- Carries one hanging robot arm round a fixed ring under a microscope, moved by hand and then locked.
- Datum: arm's vertical axis, z up from its first joint; ring axis at x = −202.
- Ring: rim radius 170 at z = 46 to 53; upright track, radius 135 to 142, top at z = 93; a sloping flank joins them.
- Rollers supplied: four of 16 × 11 mm on M6 studs, one of 16 × 12 mm on a 5 mm pin.
- Arm neck below: top face z = 55, 34 mm spigot 2 mm high, four M3 screws on a radius of 20.5 mm.
- Lock lever: 51.2 mm wide, on 4 mm pins at x = −40, z = 102. Its pads push on the track's outside at z = 90 with 80 N.
- Under the lever: a rocker 20 mm wide carries the pads, in a bracket 36 mm wide under the two neck screws nearer the ring. A catch 8 mm wide has its outer face at x = 27.3 and one M3 screw at x = 21.3.
- Load: 18 N of arm plus a 100 N pull down.
- Indoors, dry; 10 a year.

The arm hangs outside the ring and tries to tip the carriage, so the rollers must hold it both ways. Two bear on the rim from outside, at y = ±37. Two bear inside the track, at y = ±30. The fifth runs on top and takes the weight. The two planes are 32 mm apart, so a pull of 118 N puts 118 × 63.5 / 32 = 234 N on each.

The inner rollers bear 9 mm below the lock's pads, so locking also seats the lower pair.

The body is milled from one block of 6061, which keeps all the roller bores in true relation. A bridge 19 mm thick passes 1 mm above the track. Behind it a bay 52 mm wide takes the lever with 0.4 mm at each side.

Cheeks 5.5 mm thick join bridge and barrel. At the pivots they are 47 mm high and carry under 2 MPa, so they serve stiffness. The neck screws to a 5 mm floor. Most pockets have corner radii above 5 mm, for a 10 mm cutter.

The model, in build123d:

```python
"""Ring carriage."""

import math
from build123d import *

SLIP = 0.05  # play between the upper rollers and the track
DOWEL_PRESS = 0.01  # a hole under the size of its m6 pin
LEAD_IN = 0.3
CLEAR = {2: 2.3, 2.5: 2.8, 3: 3.4, 4: 4.5, 5: 5.5, 6: 6.6, 8: 9}
RING_R = 170
RING_TOP = 286
RING_TRACK_R = 142
RING_TRACK_W = 7
SLAVE_R, SLAVE_Z = 202, 193
NECK_SCREW_R = 20.5
NECK_PILOT_D = 34
SLAVE_NECK_TOP = 55
BODY_X, BODY_R, BODY_FLOOR, BODY_TOP, BODY_ROOM_R, BAY_Y, BAY_FRONT = -2, 31.5, 60, 85, 25, 26, -54
WING_Y, BRIDGE_END, BRIDGE_R, BRIDGE_Z, BRIDGE_TOP = 44, -91, 22, 94, 113
CHEEK_SLOPE, WING_SLOPE = [(-26, BRIDGE_TOP), (1, BODY_TOP)], [(-63, BRIDGE_TOP), (-11, 59)]  # x, z
WING_UNDERSIDE, WING_UNDERSIDE_R = [(143.5, BRIDGE_Z), (172, SLAVE_NECK_TOP)], 3  # radius about the ring, z
TRACK_ROLLER_D = 16
YOKE_ROLLER_W = 12
LOWER_ROLLER_Y = 37
UPPER_ROLLER_Y = 30
STUD_L = 16
UPPER_ROLLER_Z, UPPER_BOSS_D = 87, 13  # the upper rollers bear 9 below the brake pads, so that the lock also seats the lower ones
YOKE_X = RING_TRACK_R - RING_TRACK_W / 2 - SLAVE_R
YOKE_Z = RING_TOP - SLAVE_Z + TRACK_ROLLER_D / 2
LEVER_PIVOT = (-40, 102)
LEVER_TOP = 116
WING_BLEND = 5
CATCH_X = 27.3
CATCH_W = 8
CATCH_SCREW = (21.3, 0)
ROCKER_Y = 10
CENTRE = [(0, 0)]
ALONG_X = Plane.YZ  # sketch (y, z), depth x
ALONG_Y = Plane.XZ  # sketch (x, z), depth -y
CUT = Mode.SUBTRACT


def around(radius, angles, x=0):
    return [(x + radius * math.cos(math.radians(a)), radius * math.sin(math.radians(a))) for a in angles]


def both_sides(half):
    """The corners of an outline that is symmetric about its X axis."""
    return half + [(c[0], -c[1], *c[2:]) for c in reversed(half) if c[1]]


def outline(corners):
    """A sketch through corners (x, y) or (x, y, radius)."""
    spans = []
    for before, corner, after in zip(corners[-1:] + corners[:-1], corners, corners[1:] + corners[:1]):
        point = Vector(*corner[:2])
        if len(corner) == 2:
            spans.append([point])
            continue
        back, on = ((Vector(*c[:2]) - point).normalized() for c in (before, after))
        half = math.radians(back.get_angle(on)) / 2
        reach, rise = corner[2] / math.tan(half), corner[2] / math.sin(half) - corner[2]
        spans.append([point + back * reach, point + (back + on).normalized() * rise, point + on * reach])
    edges = []
    for span, following in zip(spans, spans[1:] + spans[:1]):
        if len(span) == 3:
            edges.append(Edge.make_three_point_arc(*span))
        if (following[0] - span[-1]).length > 1e-6:
            edges.append(Edge.make_line(span[-1], following[0]))
    return Face(Wire(edges))


def rectangle(x0, x1, y0, y1, radius=0):
    return outline([(x, y, radius) if radius else (x, y) for x, y in ((x0, y0), (x1, y0), (x1, y1), (x0, y1))])


def pad(sketch, z0, z1, on=Plane.XY, mode=Mode.ADD):
    extrude(on.offset(z0) * sketch, amount=z1 - z0, dir=on.z_dir, mode=mode)


def pocket(sketch, z0, z1, on=Plane.XY):
    pad(sketch, z0, z1, on, CUT)


def boss(d, z0, z1, at=CENTRE, on=Plane.XY, mode=Mode.ADD):
    with Locations(*[on.location * Pos(x, y, (z0 + z1) / 2) for x, y in at]):
        Cylinder(d / 2, abs(z1 - z0), mode=mode)


def hole(d, z0, z1, at=CENTRE, on=Plane.XY):
    boss(d, z0, z1, at, on, CUT)


def seat(d, mouth, end, at=CENTRE, on=Plane.XY, through=False):
    """A reamed hole with a lead-in, at both ends if it goes through."""
    hole(d, mouth, end, at, on)
    for a, b in [(mouth, end), (end, mouth)][: 1 + through]:
        with Locations(*[on.location * Pos(x, y, a) * Rot(0 if b > a else 180, 0, 0) for x, y in at]):
            Cone(d / 2 + LEAD_IN, d / 2 - LEAD_IN, 2 * LEAD_IN, align=(Align.CENTER, Align.CENTER, Align.MIN), mode=CUT)


NECK_SCREWS = around(NECK_SCREW_R, (45, -45, 135, -135))
INNER_TRACK_R = RING_TRACK_R - RING_TRACK_W
LOWER_ROLLERS, UPPER_ROLLERS = (
    [(math.sqrt(radius**2 - y**2) - SLAVE_R, side * y) for side in (1, -1)]
    for radius, y in ((RING_R + TRACK_ROLLER_D / 2, LOWER_ROLLER_Y), (INNER_TRACK_R - TRACK_ROLLER_D / 2 - SLIP, UPPER_ROLLER_Y))
)


def over_wing():
    """The side view of what is cut away over a wing of the carriage."""
    (x0, z0), (x1, z1) = WING_SLOPE
    return outline([(2 * x0 - x1, 2 * z0 - z1), (2 * x1 - x0, 2 * z1 - z0), (2 * x1 - x0, 2 * z0 - z1)])


def wing_cut(side):
    with BuildPart() as cut:
        pad(over_wing(), side * BODY_R, side * WING_Y, ALONG_Y)
        fillet(cut.faces().sort_by(Axis.Y)[-1 if side > 0 else 0].edges(), WING_BLEND)
    return cut.part


def ring_room():
    """Bridge and wings clear the ring's top and flank."""
    (r0, top), (r1, low) = WING_UNDERSIDE
    with BuildPart() as cut:
        section = [(-SLAVE_R, low), (r1 - SLAVE_R, low), (r0 - SLAVE_R, top, WING_UNDERSIDE_R), (-SLAVE_R, top)]
        revolve(ALONG_Y * outline(section), Axis((-SLAVE_R, 0, 0), UP))
    return cut.part


UP = (0, 0, 1)

low, cuts = SLAVE_NECK_TOP, [ring_room(), wing_cut(1), wing_cut(-1)]
plan = [(BODY_X, BODY_R), (-14, BODY_R, 10), (-23, WING_Y, 9), (BRIDGE_END, WING_Y, BRIDGE_R)]
with BuildPart() as part:
    pad(outline(both_sides(plan)), low, BRIDGE_TOP)
    boss(2 * BODY_R, low, BRIDGE_TOP, [(BODY_X, 0)])
    # Side view: two flat cheeks slope down to the barrel, and the wings run out in them
    knee, foot = CHEEK_SLOPE
    over_cheeks = [(BAY_FRONT, BRIDGE_TOP), (*knee, 8), (*foot, 6.2), (BODY_R, BODY_TOP), (BODY_R, LEVER_TOP), (BAY_FRONT, LEVER_TOP)]
    pocket(outline(over_cheeks), -WING_Y, WING_Y, ALONG_Y)
    for cut in cuts:
        add(cut, mode=CUT)
    pocket(rectangle(BAY_FRONT, BODY_R, -BAY_Y, BAY_Y, 5.2), BODY_TOP, BRIDGE_TOP)
    # Rooms for the lock and the wires
    hole(2 * BODY_ROOM_R, BODY_FLOOR, BODY_TOP)
    pocket(rectangle(-36, 0, -19, 19, 6.2), BODY_FLOOR, BODY_TOP)
    pocket(rectangle(-63, -30, -ROCKER_Y - 3, ROCKER_Y + 3, 5.2), low, BRIDGE_Z)
    pocket(rectangle(0, CATCH_X, -CATCH_W / 2 - 4.4, CATCH_W / 2 + 4.4, 4.2), BODY_FLOOR, BODY_TOP)
    hole(3, low, BODY_FLOOR, [CATCH_SCREW])
    seat(NECK_PILOT_D, low, BODY_FLOOR)
    hole(CLEAR[3], low, BODY_FLOOR, NECK_SCREWS)
    # Five track rollers
    boss(UPPER_BOSS_D, UPPER_ROLLER_Z, BRIDGE_Z, UPPER_ROLLERS)
    hole(6, low, BRIDGE_TOP, LOWER_ROLLERS + UPPER_ROLLERS)
    hole(10, low + STUD_L, BRIDGE_TOP, LOWER_ROLLERS)
    pocket(rectangle(YOKE_X - YOKE_ROLLER_W / 2 - 0.1, YOKE_X + YOKE_ROLLER_W / 2 + 0.1, -13.5, 13.5, 5.2), BRIDGE_Z - 1, YOKE_Z + 9)
    hole(5 - DOWEL_PRESS, BRIDGE_END, BAY_FRONT, [(0, YOKE_Z)], ALONG_X)
    hole(4 - DOWEL_PRESS, -BODY_R, BODY_R, [LEVER_PIVOT], ALONG_Y)

result = part.part
```
